An electric cylinder lies level above a table and pulls along its axis. Two of these feet, 275 mm apart, hold it. Heights count down from the cylinder's axis, widths from the middle.

- The cylinder is 75 mm wide, with edges rounded to 8 mm. Its underside is at 37.5 mm and flat over 59 mm. It has M6 threads at ±22 mm, 11.5 mm deep, and an 8.02 mm dowel hole between them, 6 mm deep.
- A spacer's top is at 56 mm. It is 120 mm wide and 30 mm long, with 9 mm holes at ±47.5 mm and an 8.02 mm dowel hole in the middle.
- M8 cap screws go down through foot and spacer into the table, with the cylinder already in place.
- The pull is 2 kN, and 5 kN at the drive's limit. One foot may have to take all of it, and the rear one is lifted with 1 kN.
- 80 a year, for a dry laboratory.

The M8 screws must be reached from above beside the cylinder, so the foot is a 75 mm wide block with a lower ear on each side. The block is 18.5 mm high and fills the space between cylinder and spacer. The M8 heads are 13 mm across and clear the cylinder's side by 3.5 mm.

The ears are 12 mm thick. With 1 kN of lift on two screws, each ear bends with 500 N x 10 mm, which is 7 MPa over its 30 mm length.

The M6 screws come from below and are sunk 8 mm, so the foot is bolted to the cylinder first and still sits flat. 10.5 mm of metal stays under their heads.

The middle hole is 7.98 mm right through. A pressed dowel stands out on both sides and locates cylinder and spacer together. The foot is milled from 6061 bar, the underside with all holes first, then the top.

CAD program (build123d, mm):

```python
"""Cylinder foot. Z counts up from its underside, which lies 56 mm below the cylinder's axis; X runs across the cylinder."""

from build123d import *

CLEAR = {4: 4.5, 5: 5.5, 6: 6.6, 8: 9, 12: 13.5}
COUNTERBORE = {4: 8, 5: 10, 6: 11, 12: 20}
DOWEL_FIT = 0.02  # a dowel's hole is reamed so much under size to press it, or over size to let it slip
LOW = (Align.CENTER, Align.CENTER, Align.MIN)
ROW_GAP = 95
DOWEL = 8
LINE = 76  # the cylinder's axis above the table
FOOT_W, FOOT_L, RISER_H, FOOT_EAR, FOOT_SCREW_X, FOOT_SINK = 120, 30, 20, 12, 22, 8
BARREL = 75
FOOT_H = LINE - BARREL / 2 - RISER_H

with BuildPart() as foot:
    Box(FOOT_W, FOOT_L, FOOT_EAR, align=LOW)
    Box(BARREL, FOOT_L, FOOT_H, align=LOW)
    with GridLocations(ROW_GAP, 0, 2, 1):
        Hole(CLEAR[8] / 2)
    Hole((DOWEL - DOWEL_FIT) / 2)
    with Locations(Rot(180, 0, 0)), GridLocations(2 * FOOT_SCREW_X, 0, 2, 1):
        CounterBoreHole(CLEAR[6] / 2, COUNTERBORE[6] / 2, FOOT_SINK)

result = foot.part
```
